Between a robot's roll reducer and its forearm sits a hollow link that turns with the roll. Datum is the reducer's output face: 84 mm across, eight M5 threads on a 66 mm circle, a 5 mm pin hole midway between two of them. The forearm's face is 131 mm ahead. It brings a 90 mm spigot 3 mm long, four M5 screws on a 134 mm circle at 16.5 degrees to each side of top and bottom, and a 4 mm dowel hole at the top of that circle.

Four wrist leads enter through a 36 mm sleeve in the middle, with a 40 mm collar 2 mm thick at the reducer, coil up inside, and leave through an 85 mm grommet 8 mm long. The fixed housing ends 17 mm behind the datum; the reducer's case, 110 mm across, comes with its screws' heads to 6 mm behind it. From the housing an 11 mm stop pin stands out, 84.4 mm off the axis and, seen toward the forearm with the roll at its middle, 13.7 degrees to the right of the bottom. It pushes a loose ring, 131 mm across and 3 mm thick with a 10 mm tongue, and the roll must stop just past 190 degrees each way. A fixed rim, 112 mm inside and 118 mm outside, ends 15.4 mm behind the datum and keeps the ring from dropping back. To set the roll, the housing has a 5 mm pin hole 71.5 mm off the axis on the right, and a tab on the left whose face is 75 mm off. The link also takes four M4 screws for the user's own stops, on a 138 mm circle at the forearm screws' angles, and an M3 origin screw in its front rim. Bending is 70 Nm at rest and never above 330. We make 400 a year.

The leads need a wide room, so the neck is a tube of 94 mm outside and 82 mm inside. At 330 Nm it sees 330,000 / 34,300 mm³ = 10 MPa; the 6 mm wall is there for the casting, not the load. I have it sand-cast in A356 and turned at both ends, so that pilots and faces run true to the roll axis.

A 10 mm wall, spot-faced to 8 mm under the heads, takes the reducer's screws, put in from the forearm's end. The front flange is 144 mm across and holds the forearm's threads; the forearm's spigot also shuts in the grommet.

The rear collar, 152 mm across, passes inside the stop pin by 2.9 mm. It holds the loose ring in a recess, with a gap about 62 mm wide for the tongue. That lets the ring move 20 degrees to each side of the middle, so the roll ends at 193 degrees.

The model, in CadQuery:

```python
"""Neck. Its z runs along the roll axis toward the forearm: the reducer's output face is at z = 134, the forearm's at z = 265, and the top is at -y."""

import math
import cadquery as cq

ROLL_OFFSET = 45
LEAD = 0.5
SHEET = 2
ORIGIN_PIN = 5  # the setter's pin: it passes both links of an axis only at that axis' origin
BOSS_R = 74
COLLAR_R, COLLAR_SEAT_R, COLLAR_BACK, COLLAR_FRONT = 76, 64.5, 118, 138
NECK_R, NECK_BORE, NECK_END, NECK_FLANGE_R, NECK_PILOT = 47, 41, 265, 72, 90
OUTPUT_D = 84
OUTPUT_BOLTS, OUTPUT_BOLT_R = 8, 33


def chamfered(points):
    """The points of a turned section (radius, z); a third number is the chamfer of that corner."""
    out = []
    for before, p, after in zip(points[-1:] + points, points, points[1:] + points[:1]):
        here = cq.Vector(*p[:2])
        ends = [here + (cq.Vector(*q[:2]) - here).normalized() * p[2] for q in (before, after)] if len(p) > 2 else [here]
        out += [(e.x, e.y) for e in ends]
    return out


def blind_hole(at, out, d, depth, drill, drill_depth):
    """Tapped or reamed from the face at a point; out is the side that the tool comes from."""
    point = drill / 2 / math.tan(math.radians(59))
    tool = (
        cq.Workplane("XZ")
        .polyline([(0, 0.5), (0, -drill_depth - point), (drill / 2, -drill_depth), (drill / 2, -depth), (d / 2, -depth), (d / 2, 0.5)])
        .close()
        .revolve(360, (0, 0, 0), (0, 1, 0))
    )
    along = (1, 0, 0) if abs(out[2]) > 0.999 else (0, 0, 1)
    return cq.Workplane(obj=tool.val().moved(cq.Location(cq.Plane(at, along, out))))


def from_top(radius, angles):
    return [(-radius * math.sin(math.radians(a)), -radius * math.cos(math.radians(a))) for a in angles]


BUSH_LONG = 8
PIPE_COLLAR = 2
STOP_PIN_R = 5.5
CARRIER_WALL_R = 56
NECK_SEAT = 134
NECK_WALL, NECK_PIPE_SEAT, NECK_BUSH_D, NECK_BUSH_AT = NECK_SEAT + 8, 36, 85, NECK_END - 4  # the forearm's spigot shuts that bush in
FLANGE_ANGLES, FLANGE_CIRCLE_R = (-16.5, 16.5, 163.5, 196.5), 67  # from the top
RIM_SCREW_OUT = cq.Vector(-math.cos(math.radians(27)), math.sin(math.radians(27)), 0)
RIM_SCREW = RIM_SCREW_OUT * (NECK_FLANGE_R - 0.5) + cq.Vector(0, 0, NECK_END - 5)
DOG_ROOM = 65.5
DOG_FLOOR = COLLAR_BACK + 4
TONGUE = (10, 88)
ROLL_STOP = 193
PIN_FROM_AXIS = cq.Vector(20, 37 + ROLL_OFFSET, 0)
GAP_WAY = PIN_FROM_AXIS.normalized() * -1
LOST_MOTION = ROLL_STOP - 180 + math.degrees(math.asin((TONGUE[0] / 2 + STOP_PIN_R) / PIN_FROM_AXIS.Length))  # to each side of the gap's middle
GAP_HALF = COLLAR_R * math.sin(math.radians(LOST_MOTION) + math.asin(TONGUE[0] / 2 / COLLAR_R))

# where the sloping cast faces meet the turned ones
COLLAR_TOP = COLLAR_FRONT + 4.2 - 3 * (COLLAR_SEAT_R - NECK_R) / (COLLAR_R + 2 - NECK_R)
FLANGE_BACK = NECK_END - 12 + 3 * (NECK_FLANGE_R - NECK_R) / (NECK_FLANGE_R + 2 - NECK_R)
WALL_TOP = NECK_WALL + 2 + 0.5 * (NECK_PIPE_SEAT / 2 - 15) / (NECK_BORE - 2 - 15)
PIPE_ROOM = NECK_PIPE_SEAT / 2 + PIPE_COLLAR + 0.5

NECK_OUTSIDE = [
    (COLLAR_R, COLLAR_BACK, LEAD),
    (COLLAR_R, COLLAR_FRONT),
    (COLLAR_SEAT_R, COLLAR_FRONT),
    (COLLAR_SEAT_R, COLLAR_TOP),
    (NECK_R, COLLAR_FRONT + 4.2),
    (NECK_R, NECK_END - 12),
    (NECK_FLANGE_R, FLANGE_BACK),
]
NECK_FRONT = [
    (NECK_FLANGE_R, NECK_END, LEAD),
    (NECK_PILOT / 2, NECK_END, LEAD),
    (NECK_PILOT / 2, NECK_BUSH_AT),
    (NECK_BUSH_D / 2, NECK_BUSH_AT, LEAD),
    (NECK_BUSH_D / 2, NECK_BUSH_AT - BUSH_LONG),
]
NECK_ROOM = [
    (NECK_BORE, NECK_BUSH_AT - BUSH_LONG),
    (NECK_BORE, NECK_WALL + 14),
    (NECK_BORE - 2, NECK_WALL + 2.5),
    (NECK_PIPE_SEAT / 2, WALL_TOP),
]
NECK_REAR = [
    (NECK_PIPE_SEAT / 2, NECK_SEAT + PIPE_COLLAR + 0.5, LEAD),
    (PIPE_ROOM, NECK_SEAT + PIPE_COLLAR + 0.5),
    (PIPE_ROOM, NECK_SEAT),
    (OUTPUT_D / 2, NECK_SEAT),
    (OUTPUT_D / 2, NECK_SEAT - 3, LEAD),
    (CARRIER_WALL_R, NECK_SEAT - 3),
    (CARRIER_WALL_R, DOG_FLOOR),
    (DOG_ROOM, DOG_FLOOR),
    (DOG_ROOM, COLLAR_BACK, LEAD),
]

points = chamfered(NECK_OUTSIDE + NECK_FRONT + NECK_ROOM + NECK_REAR)
section = cq.Sketch().polygon(points + points[:1])
for r, z, radius in [
    (NECK_R, COLLAR_FRONT + 4.2, 16),
    (NECK_R, NECK_END - 12, 6),
    (NECK_BORE, NECK_WALL + 14, 10),
]:
    section = section.reset().vertices(cq.selectors.NearestToPointSelector((r, z, 0))).fillet(radius)
section = section.reset()

neck = cq.Workplane("XZ").placeSketch(section).revolve(360, (0, 0, 0), (0, 1, 0))

# dog's gap
neck = neck.cut(
    cq.Workplane(cq.Plane(GAP_WAY * (DOG_ROOM + 2) + cq.Vector(0, 0, DOG_FLOOR), GAP_WAY, (0, 0, 1)))
    .rect(38, 2 * GAP_HALF)
    .extrude(-5)
    .edges("|Z")
    .fillet(4.1)
)

# index flat, flush with the tab
neck = neck.cut(
    cq.Workplane("XY", origin=(-BOSS_R + 1 - SHEET - 10, 0, COLLAR_FRONT + 1))
    .rect(20, 44)
    .extrude(-(COLLAR_FRONT + 2 - COLLAR_BACK))
    .edges("|Z")
    .fillet(6.5)
)

# output screws and their seats
neck = neck.cut(
    cq.Workplane("XY", origin=(0, 0, NECK_SEAT))
    .polarArray(OUTPUT_BOLT_R, 0, 360, OUTPUT_BOLTS)
    .circle(5.5 / 2)
    .extrude(12)
)
neck = neck.cut(
    cq.Workplane("XY", origin=(0, 0, NECK_WALL))
    .polarArray(OUTPUT_BOLT_R, 0, 360, OUTPUT_BOLTS)
    .circle(10 / 2)
    .extrude(4)
)

# output dowel: it clocks the output, between its first two bolts
dowel_angle = math.radians(180 / OUTPUT_BOLTS)
neck = neck.cut(
    blind_hole(
        (OUTPUT_BOLT_R * math.cos(dowel_angle), OUTPUT_BOLT_R * math.sin(dowel_angle), NECK_SEAT),
        (0, 0, -1), 5, 5.5, 4.8, 6.5,
    )
)

# origin pin
neck = neck.cut(
    cq.Workplane("XY", origin=(71.5, 0, COLLAR_BACK - 0.5))
    .circle(ORIGIN_PIN / 2)
    .extrude(COLLAR_FRONT - COLLAR_BACK + 1.5)
)

# collar screws
neck = neck.cut(
    cq.Workplane("XY", origin=(0, 0, COLLAR_BACK - 0.5))
    .pushPoints(from_top(69, FLANGE_ANGLES))
    .circle(4 / 2)
    .extrude(COLLAR_FRONT - COLLAR_BACK + 2.5)
)

# forearm
neck = neck.cut(
    cq.Workplane("XY", origin=(0, 0, NECK_END + 0.5))
    .pushPoints(from_top(FLANGE_CIRCLE_R, FLANGE_ANGLES))
    .circle(5 / 2)
    .extrude(-13.5)
)

# forearm dowel
neck = neck.cut(blind_hole((0, -FLANGE_CIRCLE_R, NECK_END), (0, 0, 1), 4, 4.5, 3.8, 5.5))

# origin screw and its seat
neck = neck.cut(
    cq.Workplane(cq.Plane(RIM_SCREW, (0, 0, 1), RIM_SCREW_OUT))
    .circle(6.5 / 2)
    .extrude(2)
)
neck = neck.cut(blind_hole(RIM_SCREW.toTuple(), RIM_SCREW_OUT.toTuple(), 3, 8, 2.5, 9))

result = neck
```
